A cushion for the end of an actuator's outward stroke.

- It lies at the floor of a round room, in a groove 32.4 mm across and 3 mm wide. The room's mouth is 30.4 mm.
- A 15.95 mm rod slides through the middle and must not touch it.
- A steel washer, 17 x 30 x 3 mm, is glued to it and takes the blow. The washer does not turn.
- Load: 570 N at 2 mm/s, each time the machine homes.
- Synthetic grease and some oil mist reach it.
- It must go in and stay in without tools or screws.
- 1,000 a year.

The load is a slow push of 570 N in grease, which a plain ring of nitrile takes. It is cut from 3 mm sheet with a steel-rule die, cheap tooling for a flat ring at this volume.

The outside is 32.4 mm, the groove's own size. The room's mouth is 2 mm smaller, so the ring is folded to go in and then springs out behind a 1 mm lip that keeps it there.

The bore is 18 mm, about 1 mm clear of the rod all round. Between that bore and the washer's 30 mm edge, 452 mm² of rubber carries the push: 570 / 452 = 1.3 MPa. The thickness fills the groove. The washer is glued on once the ring is in, as the ring could not fold with it, and so rests on rubber from the start.

The part in FreeCAD (millimetres):

```python
"""Front bumper."""

import FreeCAD as App
import Part
from FreeCAD import Vector

BUMPER_T = 3
FRONT_BUMPER = (18, 32.4)


def ring(bore, outer, length):
    body = Part.makeCylinder(outer / 2, length)
    return body.cut(Part.makeCylinder(bore / 2, length))


result = ring(*FRONT_BUMPER, BUMPER_T)
Part.show(result)
```
